- Lowest link of a telescopic leg: it joins the foot's universal joint to a motor that hangs inside it.
- Datum: joint centre; z up the leg, y outward.
- Joint: a 16 mm cube on a Ø6 pin along y, 24.4 mm long. The foot's Ø25 fork holds the cube on a second pin, along x; its ears are rounded to R5.5 about that pin. The joint swings 45° each way on both pins.
- At z 72: the underside of a 44 × 66 mm flange (66 along y). Clearance holes for M3 screws from above at x ±12, y ±28.5; locating holes Ø4.2 × 2 at x 0, y ±28.5.
- Under the flange hangs a motor 42.3 mm square, with a driver that ends at z 20.5.
- At −y, the motor's plug reaches y −28.2 at z 36 to 42, and the driver's socket y −31 at z 30 to 35. From the motor's plug its lead bends upward, out to y −31.7 and up to z 45.5. A cable plug 11 mm wide goes in there by hand afterwards.
- The cradle goes on from the side, after flange, motor and driver are joined and the motor lead is plugged in.
- That cable flexes and must be held near its plug.
- Load 120 N along the leg. The next leg's foot is 57 mm away. 120 a year.

The motor is already on its flange, so the cradle must pass it sideways. It is a U, open along x, with a 6.5 mm floor that clears the driver by 1 mm. The outer wall stands 3.35 mm off the motor. This lets the cradle slide on 3 mm off centre, past the driver's socket and the motor lead's bend, and then move back.

The inner wall steps out to y −29 to clear the motor's plug. The cable's plug goes in through a 24 mm wide window and stands 8.5 mm out of the wall, where two fingers can pinch it. The window runs up to z 46, which leaves room for the motor lead's bend. A tongue below the window, with a lip at its end, takes a cable tie.

The body is 34 mm wide beside its neighbour and widens to 44 mm at the flange. Two tapered pips locate it there, and four inserts take the screws.

It is printed in PETG on its side, so the thrust runs along the layers. The ears are then reamed in line.

The part in OpenSCAD (millimetres):

```openscad
// Cradle.

$fn = 96;

FORK_GAP = 16.3;
FORK_D = 25;
EAR_W = 11;
FORK_DEPTH = 14;
FORK_FLARE = 0.8;
PIN_D = 6;
EAR_ROOT = 11.5;  // the ears' root radii begin beyond the sweep of the block's corners
CRADLE_Z = 13;
CRADLE_FLOOR = 6.5;
CRADLE_W = 34;
OUTER_WALL = [24.5, 29];
INNER_WALL = [-29, -33];
INNER_LEDGE = -23;
LEDGE_H = 8;
LEDGE_SLOPE = 6;
WINDOW_W = 24;
WINDOW_Z = [29.4, 46];
// the leg cable is tied to the tongue behind its plug
TONGUE_W = 5;
TONGUE_L = 17;
TONGUE_T = 3;
TONGUE_ROOT = 8;
TONGUE_LIP = 1.2;
TIE_W = 2.5;
FLANGE_Z = 72;
FLANGE_W = 44;
FLANGE_L = 66;
FLANGE_CORNER = 3;
CRADLE_SCREWS = [for (x = [-12, 12], y = [-28.5, 28.5]) [x, y]];
PIPS = [[0, -28.5], [0, 28.5]];
PIP_D = 4;
PIP_H = 1.5;
INSERT_M3 = [4, 5, 6.5];

eps = 0.01;

floor = CRADLE_Z + CRADLE_FLOOR;
ledge = FLANGE_Z - LEDGE_H;
slope = ledge - LEDGE_SLOPE;


// Cylinders of diameter d from z0 up to z1.
module drill(points, d, z0, z1) {
    for (p = points)
        translate([p[0], p[1], z0])
            cylinder(d = d, h = z1 - z0);
}

// Extrudes a profile drawn in y and z by width, centred on x = 0.
module across_x(width) {
    rotate([90, 0, 90])
        linear_extrude(width, center = true)
            children();
}

// Extrudes a profile drawn in x and z by length, centred on y = 0.
module across_y(length) {
    rotate([90, 0, 0])
        linear_extrude(length, center = true)
            children();
}

module rounded_rectangle(size, r) {
    offset(r = r)
        offset(delta = -r)
            square(size, center = true);
}

// Cones that open both ends of a pin's hole along y, from start outward.
module pin_lead_ins(d, start) {
    for (side = [-1, 1])
        rotate([side * 90, 0, 0])
            translate([0, 0, start - eps])
                cylinder(r1 = d / 2 - eps, r2 = d / 2 + 1, h = 1 + eps);
}

// The room between two ears, with root radii at the floor and a flared mouth beyond the pin.
module fork_gap(length) {
    tip = -EAR_W / 2;
    rounded_rectangle([FORK_GAP, 2 * length], length - EAR_ROOT);
    polygon([
        [FORK_GAP / 2, tip + FORK_FLARE],
        [FORK_GAP / 2 + 2 * FORK_FLARE, tip - FORK_FLARE],
        [-FORK_GAP / 2 - 2 * FORK_FLARE, tip - FORK_FLARE],
        [-FORK_GAP / 2, tip + FORK_FLARE]
    ]);
}

// Two ears on a pin along y, cut from the fork's round; they run from the pin up by length, and eps into the block.
module fork_ears(length) {
    difference() {
        intersection() {
            across_y(2 * FORK_D)
                difference() {
                    union() {
                        circle(d = EAR_W);
                        translate([-EAR_W / 2, 0])
                            square([EAR_W, length + eps]);
                    }
                    circle(d = PIN_D);
                }
            cylinder(d = FORK_D, h = 4 * FORK_DEPTH, center = true);
        }
        across_x(2 * FORK_D)
            fork_gap(length);
        pin_lead_ins(PIN_D, FORK_D / 2 - FORK_FLARE);
    }
}

module block() {
    intersection() {
        across_x(2 * FLANGE_W)
            polygon([
                [INNER_WALL[1], CRADLE_Z],
                [OUTER_WALL[1], CRADLE_Z],
                [OUTER_WALL[1], slope],
                [FLANGE_L / 2, ledge],
                [FLANGE_L / 2, FLANGE_Z],
                [OUTER_WALL[0], FLANGE_Z],
                [OUTER_WALL[0], floor],
                [INNER_LEDGE, floor],
                [INNER_WALL[0], floor + 6],
                [INNER_WALL[0], slope - 8],
                [INNER_LEDGE, slope],
                [INNER_LEDGE, FLANGE_Z],
                [INNER_WALL[1], FLANGE_Z]
            ]);
        across_y(2 * FLANGE_L)
            polygon([
                [CRADLE_W / 2, CRADLE_Z],
                [CRADLE_W / 2, slope],
                [FLANGE_W / 2, ledge],
                [FLANGE_W / 2, FLANGE_Z],
                [-FLANGE_W / 2, FLANGE_Z],
                [-FLANGE_W / 2, ledge],
                [-CRADLE_W / 2, slope],
                [-CRADLE_W / 2, CRADLE_Z]
            ]);
        linear_extrude(FLANGE_Z + 1)
            hull() {
                square([FLANGE_W - 2 * FLANGE_CORNER, FLANGE_L], center = true);
                square([FLANGE_W, FLANGE_L - 2 * FLANGE_CORNER], center = true);
            }
    }
}

// the leg cable's plug goes in and comes out through this window
module window() {
    translate([0, INNER_WALL[0] + eps, 0])
        rotate([90, 0, 0])
            linear_extrude(INNER_WALL[0] - INNER_WALL[1] + 2 * eps)
                translate([0, (WINDOW_Z[0] + WINDOW_Z[1]) / 2])
                    rounded_rectangle([WINDOW_W, WINDOW_Z[1] - WINDOW_Z[0]], 2);
}

// the tongue takes the cable's flexing off its plug, and is narrower than the plug; the lip keeps the tie on
module tongue() {
    across_x(TONGUE_W)
        translate([INNER_WALL[1] - TONGUE_L, WINDOW_Z[0]])
            polygon([
                [0, 0],
                [0, -TONGUE_T - TONGUE_LIP],
                [TONGUE_LIP, -TONGUE_T - TONGUE_LIP],
                [TONGUE_LIP, -TONGUE_T],
                [2 * TONGUE_LIP + TIE_W, -TONGUE_T],
                [TONGUE_L, -TONGUE_ROOT],
                [TONGUE_L + eps, -TONGUE_ROOT],
                [TONGUE_L + eps, 0]
            ]);
}

module pips() {
    for (p = PIPS)
        translate([p[0], p[1], FLANGE_Z - eps])
            cylinder(r1 = PIP_D / 2, r2 = PIP_D / 2 - 0.5, h = PIP_H + eps);
}

module cradle() {
    difference() {
        union() {
            difference() {
                block();
                window();
            }
            tongue();
            fork_ears(CRADLE_Z);
            pips();
        }
        drill(CRADLE_SCREWS, INSERT_M3[0], FLANGE_Z - INSERT_M3[2], FLANGE_Z + eps);
    }
}

cradle();
```
